- Fingers turn this part to tighten and loosen the clamp that holds a syringe in a benchtop pump.
- It turns an upright M8 x 1.25 post. A round lock nut, 16 mm across, sits on the post below it and is jammed against it.
- Datum: the lock nut's top face. The post stands 7.5 mm above it.
- Torque: 0.15 N m to tighten, 0.12 N m to loosen, with at most 20 N at each of two fingers.
- Motion: four turns free a syringe. The knob rises up to 10 mm before the post leaves its thread.
- Room: 41 mm above the datum with the knob raised.
- Liquid gets spilled over it, and it is wiped with detergent or 70% ethanol.
- Quantity: 1,500 a year.

Finger force sets the least diameter: 150 N mm / 20 N = 7.5 mm. The M8 thread needs more than that, with metal round it. At 14 mm the fingers push with 11 N each, and 2.5 mm of wall is left under the flutes.

I turn it from 6061 bar. Twelve flutes, 0.5 mm deep, are then milled along the grip. The 12 mm neck below is smaller than the 13 mm across the flutes' floors, so the cutter runs out in the open. Black anodising comes last, so that it covers the flutes too.

The thread is 10 mm deep for 7.5 mm of post, so the knob jams on the lock nut before the post reaches the end of the thread. Thread locker holds the joint when the knob is undone. The hole is blind and the top is a 3 mm cone, so a spill runs off and can't enter the thread from above.

The knob is 17 mm high, well within the 41 mm.

CAD program (CadQuery, mm):

```python
"""Knob. Jammed against the lock nut and set in thread locker, it turns with the post as one thumb screw."""

from math import radians, tan
import cadquery as cq

POST_D = 8
KNOB_D, KNOB_H, KNOB_NECK, KNOB_CONE, FLUTES, FLUTE_D, FLUTE_AT, KNOB_TAP = 14, 17, (12, 4), 3, 12, 4, 8.5, 10


def turned(*profile):
    """A round body about z, from its (radius, z) outline."""
    return cq.Workplane("XZ").polyline(profile).close().revolve(360, (0, 0, 0), (0, 1, 0))


def drilled(d, depth, tap, tap_depth):
    """A blind hole up from z = 0, with the drill's point and its thread."""
    return turned(
        (0, 0),
        (tap / 2, 0),
        (tap / 2, tap_depth),
        (d / 2, tap_depth),
        (d / 2, depth),
        (0, depth + d / 2 / tan(radians(59))),
    )


neck, r = KNOB_NECK[0] / 2, KNOB_D / 2
knob = turned((0, 0), (neck, 0), (neck, KNOB_NECK[1]), (r, KNOB_NECK[1]), (r, KNOB_H - KNOB_CONE), (0, KNOB_H))
flutes = (
    cq.Workplane("XY", origin=(0, 0, KNOB_NECK[1] - 0.5))
    .polarArray(FLUTE_AT, 0, 360, FLUTES)
    .circle(FLUTE_D / 2)
    .extrude(KNOB_H)
)

result = knob.cut(flutes).cut(drilled(6.8, KNOB_TAP + 2, POST_D, KNOB_TAP))
```
